Until a cable is connected, a transceiver's optical port needs a stopper that protects its polished fibre end. Datum, mm: nose face x=0, port axis, x outward.
- Mouth in the nose: 13.3 wide, 8.8 high.
- Bore: 8.7×5.1 between x=-10.8 and -4.8, with a 3.1 key slot in the middle of its top. Latch hooks in front of it leave 8.5 between them.
- Ferrule: 6.4×2.5, face at x=-10, with two Ø0.7 pins at ±2.3 that stand out 2.3. Nothing may touch the face or bend the pins.
- Handle rails outside stand 15.4 apart.
- It must hold by itself, pull out by finger and thumb, and go back in many times.
- 200,000 a year.

Rubber can grip by its own squeeze, so I mould the whole plug in black EPDM. The stem, 8.4 x 4.9, slips between the hooks and into the bore. Four ridges, two above and two below, stand 5.6 high over all and are squeezed by 0.4 to 0.5. They sit 2.8 off the middle, clear of the key slot.

The stem is 9.5 long, so that it ends 0.5 short of the ferrule's face. A hollow of 6.6 x 2.8, 7.5 deep, gives room to the pins, which enter it by 2.3 - 0.5 = 1.8. But it would clear the ferrule by only (6.6 - 6.4) / 2 = 0.1 a side, while the stem can shift by (8.7 - 8.4) / 2 = 0.15 in the bore. The rim of a stem that reached over the ferrule's end could therefore land on the edge of the polished face. A slide cores the hollow.

The cap is 13.8 wide, so it rests on the nose at both sides of the 13.3 mouth and sets the depth, yet passes between the rails. It is 9.6 high and the mouth 8.8, so it laps over the mouth by 0.4 above and below; a cap of 8.4 would leave a slit of 0.2 open to dust at each edge. The grip is 9.4 wide and narrows to a waist of about 2.4, which finger and thumb can hold.

The model, in FreeCAD:

```python
"""Dust plug. Origin: the middle of the face that lies on the nose."""

import FreeCAD as App
import Part
from FreeCAD import Vector

PORT_H = 5.1
MT_H = 2.5
CAP_T, CAP_W, CAP_H = 2.2, 13.8, 9.6  # laps over the mouth on all sides
GRIP_W, GRIP_L, GRIP_WAIST, GRIP_H = 9.4, 11.3, 2.4, 5.0
STEM_L, STEM_W, STEM_H, STEM_WALL = 9.5, 8.4, 4.9, 0.9  # ends 0.5 short of the ferrule's face
RIB_Y, RIB_W, RIB_H = 2.8, 0.8, PORT_H + 0.5  # ribs that grip in the port


def prism(corners, width, y=0):
    """A prism along Y, centred on y, through corners (u, v), rounded where a corner has a radius as its third number."""
    points = [Vector(c[0], y - width / 2, c[1]) for c in corners]
    solid = Part.Face(Part.makePolygon(points + points[:1])).extrude(Vector(0, width, 0))
    for u, v, radius in (c for c in corners if len(c) == 3):
        middle = Vector(u, y, v)
        solid = solid.makeFillet(radius, [e for e in solid.Edges if e.CenterOfMass.isEqual(middle, 1e-4)])
    return solid


def both_sides(corners):
    """The corners of one side, and their mirror image about the u axis."""
    return [(u, -v, *r) for u, v, *r in corners] + corners[::-1]


def block(x, length, width, height, radius):
    """A box that starts at x, centred on the X axis, with its edges along X rounded."""
    box = Part.makeBox(length, width, height, Vector(x, -width / 2, -height / 2))
    return box.makeFillet(radius, [e for e in box.Edges if abs(e.CenterOfMass.x - x - length / 2) < 1e-4])


grip = [(CAP_T - 1, GRIP_H / 2), (CAP_T - 0.1, GRIP_H / 2), (CAP_T + 0.6, GRIP_WAIST / 2, 1), (6.5, GRIP_WAIST / 2, 5), (GRIP_L - 1.8, GRIP_H / 2, 2), (GRIP_L, GRIP_H / 2, 0.5)]
plug = prism(both_sides(grip), GRIP_W)
rims = [e for e in plug.Edges if abs(e.CenterOfMass.y) > GRIP_W / 2 - 1e-4 and e.CenterOfMass.x > CAP_T]
plug = plug.makeFillet(0.35, rims)

cap = block(0, CAP_T, CAP_W, CAP_H, 0.8)
stem = block(-STEM_L, STEM_L, STEM_W, STEM_H, 0.8)
stem = stem.makeChamfer(0.4, [e for e in stem.Edges if e.CenterOfMass.x < -STEM_L + 1e-4])

rib = both_sides([(0.6 - STEM_L, STEM_H / 2), (2 - STEM_L, RIB_H / 2), (0, RIB_H / 2)])
ribs = [prism(rib, RIB_W, s * RIB_Y) for s in (-1, 1)]
plug = plug.multiFuse([cap, stem] + ribs)

pocket = block(-STEM_L, STEM_L - 2, STEM_W - 2 * STEM_WALL, MT_H + 0.3, 0.3)

result = plug.cut(pocket).removeSplitter()
Part.show(result)
```
